The rear right arm of our folding drone carries a motor that sits low, level with its hinge. All sizes are in mm from the hinge axis, with z = 0 at the eye's underside and x towards the motor. The arm folds 113° towards +y.

A 2.5 post passes through the eye, under a 7 wide flange at z = 5; a fixed boss ends at z = −2. The shells leave radius 5 round the eye, and a slot 5.4 high whose ends stop the arm 3.5 from the axis. A cam of 4.42 bore presses up with 19 N: three lobes, 40° wide, radii 3.8 to 4.75, tops at z = 1.85, 52° flanks; with the arm open, one lies 15° from x towards +y. It must hold the arm at both stops.

The motor's axis is at x = 63.35, its 14.6 base at z = −1 with M1.6 holes on radius 5.5 at 90°, 180° and 270°, its bell from z = 1.6. Blades sweep down to z = 8.4, 22 from the motor's axis. Thrust is 1.1 N. Five leads run inside, behind a cover held by two 1.4 screws at x = 22 and 42, y = 1.2. Make 60,000 a year.

The low motor shapes this arm. Its beam leaves the neck with its top at z = 7.6 and falls to 4.3 at the motor, so the blades clear it by 2.9 mm where they run lowest. A level top would leave only 0.8 mm there. The lower edge falls too, from −1.5 to −4.1, which keeps depth for the leads.

It is moulded in nylon with 30% glass, open from below: leads are laid in, screws cut their own threads in two bosses, and no slides are needed. The neck is an inverted channel 7 mm wide with 1.35 mm walls and a 1 mm roof. Thrust bends it with 1.1 N × 56 mm = 62 N·mm, about 8 MPa.

The hub gives the post 6.5 mm of bore with 0.06 mm of play. Three teeth under the eye meet the cam, with a gap for the leads between two of them. The pod's rim stays 0.5 mm below the turning bell. Three shallow grip grooves and a small dimple mark the top.

The part in build123d (millimetres):

```python
"""Rear right arm."""

import math
from functools import cache
from build123d import *

WALL = 1.1  # shells
THIN = 1.0  # arms and ribs
DRAFT = 1.0
LEAD_IN = 0.3  # on pins and their holes
PLAY = 0.2  # between mouldings that move or come apart
FIT = 0.06
END_PLAY = 0.5  # between faces that turn on each other and are placed by several pieces: hub and boss, bell and pod
FAR = 150  # beyond every piece
SMALL = {"d": 1.4, "pilot": 1.1, "clear": 1.6, "well": 3.0, "boss": 3.0}
ROTOR_X = 78
ROTOR_Y = {"front": -55, "rear": 55}
BELL_TOP = {"front": 50, "rear": 26}
HINGE_X = 22.2
HINGE_Y = {"front": -22, "rear": 25}
NECK_Z = {"front": 36.8, "rear": 17.8}  # underside of the arm's eye
STOWED = 85  # a folded arm's angle from abeam
REACH = {end: math.hypot(ROTOR_X - HINGE_X, ROTOR_Y[end] - y) for end, y in HINGE_Y.items()}
SWEEP = {end: math.degrees(math.atan2(abs(ROTOR_Y[end] - y), ROTOR_X - HINGE_X)) for end, y in HINGE_Y.items()}
FOLD = {end: STOWED + angle for end, angle in SWEEP.items()}
EYE_R, EYE_ROOM, HUB_D, HUB_FOOT = 4.8, 5.0, 4.3, -1.5  # the hub makes the arm's bore 6.5 long
PIN_D = 2.5
CAM_TOP = 1.85
CAM_LIFT = 0.9
CAM_BEVEL = 0.15
CAM_CATCH = 0.4
LOBES, LOBE_AT, LOBE_HALF, STEEP, SHALLOW = 3, 15, 20, 52, 23
TRACK_R, VALLEY_Z = (3.8, 4.75), 2.2  # the eye's three teeth, and the gaps between them
NECK_H, NECK_HALF, NECK_EDGE = 5, 3.5, 0.5
EYE_PLATE, NECK_WALL, WIRE_WAY_TOP = 1.3, 1.35, 4.1
BEAM_SIDES = {"front": (-3.65, 5.2), "rear": (-4.3, 4.6)}
BEAM_TOP = {"front": (10.6, 10.5), "rear": (7.6, 4.3)}  # at the ramp and at the pod
BEAM_BOTTOM = {"front": (-0.4, -0.4), "rear": (-2.6, -5.2)}
BEAM_CHAMFER = {"front": (2.9, 2.0), "rear": (2.0, 1.3)}
STEP = {"front": (7.0, 13.8), "rear": (7.8, 14.8)}  # where the beam starts, on its outer and inner side
STEP_LEAN = 22
RAMP = (14.0, 17.0)  # the underside drops from the neck to the beam
GRIPS, GRIP_FROM_MOTOR, GRIP_PITCH, GRIP_SIZE, GRIP_SLANT = 3, 14.5, 3.0, (1.3, 4.2, 0.3), 18
DIMPLE = (7.8, 1.1, 0.4)  # on the rear neck: x, diameter, depth
POD_R, POD_BOTTOM = 9.2, 13.6  # depths count from the bell's top
POD_SEAT, POD_FLOOR = 9.2, 1.2
LEG_TOP = [(1.9, -4.7, 1), (6.0, -4.7, 1.4), (8.9, -1.7, 2.5), (8.9, 1.7, 2.5), (6.0, 4.7, 1.4), (1.9, 4.7, 1)]  # about the motor's axis
LEG_TIP = [(2.2, -2.1, 1), (4.9, -2.1, 1.1), (5.8, -1.1, 1.2), (5.8, 1.1, 1.2), (4.9, 2.1, 1.1), (2.2, 2.1, 1)]
BEAM_END_LEAN = 30  # it falls away toward the bell
LEG_CORE, LEG_NOTCH = 33, (1.6, 3)  # depth of its hollow; width and depth of the antenna lead's way into it
FOOT_X, FOOT_SIZE = 4.0, (3.6, 4.1, 1.8)
FOOT_PEG = (1.6, 1.6)
COVER_SCREWS, COVER_SCREW_Y, COVER_WELL = (22, 42), 1.2, 1.4
BELL_H = 6.6
POD_RIM = BELL_H + END_PLAY
BASE_D = 14.6
MOTOR_SCREW_R, MOTOR_SCREW_ANGLES, M16 = 5.5, (90, 180, 270), 1.6
ANTENNA_X, ANTENNA_SIZE = 4.5, (1.2, 28)  # upright in each front leg
ANTENNA_END = POD_SEAT + LEG_CORE + 2  # it is glued into a socket below the leg's hollow


def outline(corners, inset=0.0):
    """A closed line through anticlockwise corners (x, y, radius), moved in by inset."""
    points, turns = [Vector(x, y) for x, y, _ in corners], []
    for before, here, after, (_, _, radius) in zip(points[-1:] + points, points, points[1:] + points[:1], corners):
        a, b = (here - before).normalized(), (after - here).normalized()
        angle = math.atan2(a.cross(b).Z, a.dot(b))
        here += Vector(-a.Y - b.Y, a.X + b.X) * (inset / (1 + a.dot(b)))
        radius = radius and max(radius - inset * math.copysign(1, angle), 0.2)
        run = radius * abs(math.tan(angle / 2))
        turns.append((here - a * run, a, here + b * run))
    edges = []
    for (start, way, end), following in zip(turns, turns[1:] + turns[:1]):
        if (end - start).length > 1e-6:
            edges.append(Edge.make_tangent_arc(start, way, end))
        edges.append(Edge.make_line(end, following[0]))
    return Wire(edges)


def rect(x0, x1, y0, y1, r=0):
    return [(x0, y0, r), (x1, y0, r), (x1, y1, r), (x0, y1, r)]


def lean(height, draft=DRAFT):
    return abs(height) * math.tan(math.radians(draft))


def stack(levels, at=Plane.XY, ruled=True):
    """A loft through levels (corners, inset, height)."""
    return Solid.make_loft([at * outline(corners, inset).moved(Pos(0, 0, z)) for corners, inset, z in levels], ruled)


def block(corners, z0, z1, inset=0.0, draft=DRAFT, at=Plane.XY):
    """A prism that has its full size at z0 and narrows toward z1."""
    if not draft:
        return Solid.extrude(at * Face(outline(corners, inset)).moved(Pos(0, 0, z0)), at.z_dir * (z1 - z0))
    return stack([(corners, inset, z0), (corners, inset + lean(z1 - z0, draft), z1)], at)


def post(x, y, d, z0, z1, draft=DRAFT, at=Plane.XY):
    """A boss or core pin that has its diameter at z0 and narrows toward z1."""
    base = Plane(at.from_local_coords((x, y, z0)), at.x_dir, at.z_dir * math.copysign(1, z1 - z0))
    if not draft:
        return Solid.make_cylinder(d / 2, abs(z1 - z0), base)
    return Solid.make_cone(d / 2, d / 2 - lean(z1 - z0, draft), abs(z1 - z0), base)


def box(x0, x1, y0, y1, z0, z1):
    return Solid.make_box(x1 - x0, y1 - y0, z1 - z0, Plane((x0, y0, z0)))


def below(line):
    """All that lies under a line of (y, z) points."""
    corners = [(line[0][0], -FAR, 0), (line[-1][0], -FAR, 0), *((y, z, 0) for y, z in reversed(line))]
    return block(corners, -FAR, FAR, draft=0, at=Plane.YZ)


def slab(z0, z1):
    return box(-FAR, FAR, -FAR, FAR, z0, z1)


def around(x, y, width, length, r=0):
    return rect(x - width / 2, x + width / 2, y - length / 2, y + length / 2, r)


def polar(radius, angle):
    return Vector(radius, 0).rotate(Axis.Z, angle)


def beam_level(table, end, x):
    """A height of the beam at x, between its values at the ramp and at the pod."""
    root, tip = table[end]
    return root + (tip - root) * (x - RAMP[1]) / (REACH[end] - POD_R - RAMP[1])


def underside(end, rise=0.0, neck_rise=0.0):
    """All that lies under an arm's belly line, raised by so much along the beam and along the neck."""
    ramp = [x + 0.3 * rise for x in RAMP]
    line = [(-FAR, neck_rise), (ramp[0], neck_rise), *((x, beam_level(BEAM_BOTTOM, end, x) + rise) for x in (ramp[1], FAR))]
    return below(line).rotate(Axis.Z, -90)


def neck(inset, x0, z0, z1):
    """The bar that runs from the eye into the beam."""
    low, top = (NECK_HALF - inset - lean(z, DRAFT * 0.6) for z in (z0, z1))
    edge = 0 if inset else NECK_EDGE
    return block([(-low, z0, 0), (low, z0, 0), (top, z1, edge), (-top, z1, edge)], x0, RAMP[1] + 2, draft=0, at=Plane.YZ)


def beam(end, inset=0.0):
    """The chamfered beam, from its slanted step to the motor's axis, running on below."""
    (outer, inner), (wide, high), low, levels = BEAM_SIDES[end], BEAM_CHAMFER[end], -9, []
    for x in (0, REACH[end]):
        top = beam_level(BEAM_TOP, end, x)
        levels.append(([(outer - lean(low), low, 0), (inner + lean(low), low, 0), (inner - lean(top), top, 0.7), (outer + wide, top, 1), (outer + lean(top - high), top - high, 1)], inset, x))
    solid, along = stack(levels, Plane.YZ), Vector(STEP[end][1] - STEP[end][0], inner - outer).normalized()
    for slope in (DRAFT, STEP_LEAN):
        normal = Vector(along.Y, -along.X, -lean(1, slope)).normalized()
        solid = solid.split(Plane(Vector(STEP[end][0], outer, NECK_H - 0.4) + normal * 2.2 * inset, z_dir=normal)).solid()  # a stout wall takes the neck's load
    return solid


def pod_z(end, depth):
    return BELL_TOP[end] - NECK_Z[end] - depth


def leg(inset=0.0):
    top, tip = pod_z("front", POD_BOTTOM), FOOT_SIZE[2] - NECK_Z["front"]
    return stack([(LEG_TOP, inset - 0.1, pod_z("front", POD_SEAT - 1)), (LEG_TOP, inset, top - 0.3), (LEG_TIP, inset, tip)]).moved(Pos(REACH["front"], 0))


def cover_z(end, x):
    return beam_level(BEAM_BOTTOM, end, x)


def motor_holes(end):
    return [Vector(REACH[end], 0) + polar(MOTOR_SCREW_R, angle) for angle in MOTOR_SCREW_ANGLES]


@cache
def arm_outside(end):
    reach, rim, seat, bottom = REACH[end], pod_z(end, POD_RIM), pod_z(end, POD_SEAT), pod_z(end, POD_BOTTOM)
    with BuildPart() as arm:
        add(beam(end))
        add(post(reach, 0, 2 * POD_R + 0.2, rim, 15, -BEAM_END_LEAN), mode=Mode.SUBTRACT)
        add([neck(0, 0, -1, NECK_H), post(0, 0, 2 * EYE_R + 0.05, HUB_FOOT - 1, NECK_H, 0.6 * DRAFT)])
        add(post(0, 0, PIN_D + FIT, NECK_H + 1, HUB_FOOT - 2, 0), mode=Mode.SUBTRACT)
        add(post(reach, 0, 2 * (POD_R - lean(rim - bottom)), rim, -NECK_Z[end] - 1, -DRAFT))
        add(post(reach, 0, 2 * (POD_R - WALL), rim + 1, seat), mode=Mode.SUBTRACT)
        add([post(p.X, p.Y, M16 + 0.2, seat + 1, bottom, 0) for p in motor_holes(end)], mode=Mode.SUBTRACT)
        add(post(reach, 0, 2.4, seat + 1, bottom, 0), mode=Mode.SUBTRACT)
        width, length, depth = GRIP_SIZE
        for k in range(GRIPS):
            x, y = reach - GRIP_FROM_MOTOR - k * GRIP_PITCH, (BEAM_SIDES[end][0] + BEAM_CHAMFER[end][0] + BEAM_SIDES[end][1]) / 2 - 0.2
            with Locations(Location((x, y, beam_level(BEAM_TOP, end, x) - depth), (0, 0, GRIP_SLANT))):
                add(block(around(0, 0, width, length, 0.3), 0, 1, 0, -5), mode=Mode.SUBTRACT)
        if end == "front":
            add(leg(THIN + 0.1) & slab(seat - LEG_CORE, FAR), mode=Mode.SUBTRACT)
            add(post(reach + ANTENNA_X, 0, ANTENNA_SIZE[0] + PLAY, seat - LEG_CORE + 1, pod_z(end, ANTENNA_END)), mode=Mode.SUBTRACT)
            add(block(around(reach + 2.2, 0, 3.6, LEG_NOTCH[0]), seat + 0.5, seat - LEG_NOTCH[1]), mode=Mode.SUBTRACT)
        else:
            add(post(DIMPLE[0], 0, DIMPLE[1], NECK_H - DIMPLE[2], NECK_H + 0.1, 0), mode=Mode.SUBTRACT)
    return arm.part


def climb(rise, slope):
    """The degrees that a flank of this slope takes for that rise."""
    return math.degrees(rise / math.tan(math.radians(slope)) / (sum(TRACK_R) / 2))


def cam_sector(flank, base, r0, r1):
    """A piece of face cam between the level base and a flank of (angle, z), whose faces are radial."""
    def section(angle, z):
        return Wire.make_polygon([polar(r, angle) + Vector(0, 0, height) for r, height in ((r0, base), (r1, base), (r1, z), (r0, z))])
    return Solid.make_loft([section(*station) for station in flank], ruled=True)


def eye_teeth(end):
    """They hang under the eye. A lobe of the cam lies against one flank with the arm open, and against the other with it folded."""
    shoulder, crest = CAM_TOP - CAM_BEVEL, CAM_TOP - CAM_LIFT
    knee, middle, half = shoulder - CAM_CATCH, LOBE_AT - FOLD[end] / 2, FOLD[end] / 2 - LOBE_HALF
    flank = [(half + climb(CAM_CATCH, STEEP), shoulder + CAM_CATCH), (half - climb(CAM_CATCH, STEEP), knee), (half - climb(CAM_CATCH, STEEP) - climb(knee - crest, SHALLOW), crest)]
    tooth = cam_sector([(middle - angle, z) for angle, z in flank] + [(middle + angle, z) for angle, z in reversed(flank)], VALLEY_Z + 0.5, TRACK_R[0] - 0.5, EYE_ROOM + 0.5)
    band = post(0, 0, 2 * TRACK_R[1], NECK_H, 0, 0).fuse(post(0, 0, 2 * EYE_ROOM, NECK_H, 0, 0) & box(0, 8, 0.1 - NECK_HALF, 0, 0, NECK_H)) - post(0, 0, 2 * TRACK_R[0], -1, NECK_H + 1, 0)  # the first runs on into the neck's wall
    return [tooth.rotate(Axis.Z, k * 360 / LOBES) & band for k in range(LOBES)]


def wire_way():
    """Open from below: from the neck round the hub, and out between two teeth."""
    first, last = LOBE_AT + 360 / LOBES - LOBE_HALF + 4, LOBE_AT + 360 / LOBES + LOBE_HALF
    half = NECK_HALF - NECK_WALL - 0.05
    entry = block([(2, 0.1, 0), (5.1, 0.1, 0), (7, -0.9, 0), (7, half, 0), (4.2, half, 0), (2, 3, 0)], 1, WIRE_WAY_TOP)
    door = block([(p.X, p.Y, 0) for p in (polar(2.4, first), polar(6, first), polar(6, last), polar(2.4, last))], 1, WIRE_WAY_TOP)
    return (post(0, 0, 2 * TRACK_R[0] - 0.02, 1, WIRE_WAY_TOP, 0.6 * DRAFT) & block(rect(-9, 9, 0.1, 9), 1, NECK_H)).fuse(entry, door)


@cache
def arm_inside(end):
    reach, bottom = REACH[end], pod_z(end, POD_BOTTOM)
    cover_end = reach - POD_R - 0.3
    with BuildPart() as room:
        add([underside(end, WALL, EYE_PLATE) & block(rect(-FAR, cover_end - lean(FAR / 2), -FAR, FAR), 0, -FAR / 2, -lean(FAR / 2), -DRAFT).fuse(box(-FAR, cover_end, -FAR, FAR, 0, 5)), slab(-FAR, bottom)])
        channel = beam(end, THIN) & block(rect(-FAR, cover_end - 0.9, -FAR, FAR), -10, 15)
        add([channel - post(reach, 0, 2 * POD_R + 1.4, pod_z(end, POD_RIM + 1), 15, -BEAM_END_LEAN), neck(NECK_WALL, EYE_ROOM + 1, -1, NECK_H - THIN)])  # the wires' channel
        add([post(0, 0, 2 * EYE_ROOM, 0, VALLEY_Z), block(rect(-FAR, 0, -FAR, FAR), 0, VALLEY_Z), wire_way()])
        add([*eye_teeth(end), post(0, 0, HUB_D, NECK_H - 0.5, HUB_FOOT, 0.5 * DRAFT)], mode=Mode.SUBTRACT)
        add(post(0, 0, PIN_D + FIT + LEAD_IN, HUB_FOOT - 0.05, HUB_FOOT + 0.5, 45))
        add(block(rect(cover_end - 3, reach - BASE_D / 2 - 0.1, -2.1, 2.1), bottom - 1, pod_z(end, POD_RIM + 0.9)))
        add(post(reach, 0, 2 * (POD_R - WALL), bottom - 1, pod_z(end, POD_SEAT + POD_FLOOR)))
        for x in COVER_SCREWS:
            z, r = cover_z(end, x) + COVER_WELL + THIN, SMALL["boss"] / 2
            add(block(rect(x - r, x + r, COVER_SCREW_Y - r, 8, r - 0.1), z, 14, 0, -0.6 * DRAFT), mode=Mode.SUBTRACT)
            add(post(x, COVER_SCREW_Y, SMALL["pilot"] + 0.1, z - 1, z + 5, 0))  # wider in filled nylon
        if end == "front":
            add(leg(), mode=Mode.SUBTRACT)
            add(post(reach + FOOT_X, 0, FOOT_PEG[0], -NECK_Z[end], FOOT_SIZE[2] + FOOT_PEG[1] + PLAY - NECK_Z[end], 0))
    return room.part


outside = arm_outside("rear")
inside = arm_inside("rear")
mirrored = None

with BuildPart() as piece:
    add(outside)
    add(inside, mode=Mode.SUBTRACT)
    if mirrored:
        mirror(about=mirrored, mode=Mode.REPLACE)

result = piece.part
```
